Between a camera mast's two feet and the 1.5 mm steel side wall of a robot, a part has to spread the load when somebody pushes the camera with 100 N, 1,177 mm above the joint's centre. From that centre, the feet cover 15 to 43 mm on either side and ±63 mm in height, and are screwed at ±32 mm across and ±40 mm up; a stiffener behind the wall has M5 nuts at those four points and at four more, ±61 mm both ways. A light band starts 73 mm above the centre. 100 a year are needed, for dry halls.

The push gives 100 N × 1.177 m = 118 N m at the joint. If the feet tip about their lower edge, the two upper foot screws take about 118,000 × 103 / (2 × (103² + 23²)) = 550 N each. M5 bears that, but the narrow feet would mark and dent a 1.5 mm wall.

A flat plate of 3 mm S235, twice as thick as the wall, spreads the pressure. It is laser-cut and powder-coated; no fold is needed.

- It measures 140 × 138 mm, against 86 × 126 mm under the feet. Its top edge stays 4 mm below the light band.
- Four 5.5 mm holes at ±61 mm hold the plate by itself, so it stays in place when the mast comes off.
- Four more at ±32 and ±40 mm let the foot screws pass right through to the stiffener, so the plate carries no thread.
- Corners have a radius of 4 mm.

CAD program (build123d, mm):

```python
"""Mast plate."""

from build123d import *

STEEL = 3
MAST_PLATE = (140, 138)
MAST_PLATE_SCREWS = 122
CLEAT_X = 32
CLEAT_PITCH = 80
CLEAR = {3: 3.4, 4: 4.5, 5: 5.5, 6: 6.6, 8: 9}  # ISO 273 medium


def corners(w, h, x=0, y=0):
    return [(x + i * w / 2, y + j * h / 2) for i in (-1, 1) for j in (-1, 1)]


def discs(plane, *groups):
    """Circles on a plane; each group is a diameter and its centres."""
    with BuildSketch(plane) as sketch:
        for d, centres in groups:
            with Locations(*centres):
                Circle(d / 2)
    return sketch.sketch


MAST_PLATE_HOLES, CLEAT_HOLES = corners(MAST_PLATE_SCREWS, MAST_PLATE_SCREWS), corners(2 * CLEAT_X, CLEAT_PITCH)

with BuildPart() as plate:
    with BuildSketch():
        RectangleRounded(*MAST_PLATE, 4)
    extrude(amount=STEEL)
    extrude(discs(Plane.XY, (CLEAR[5], MAST_PLATE_HOLES + CLEAT_HOLES)), STEEL, mode=Mode.SUBTRACT)

result = plate.part
```
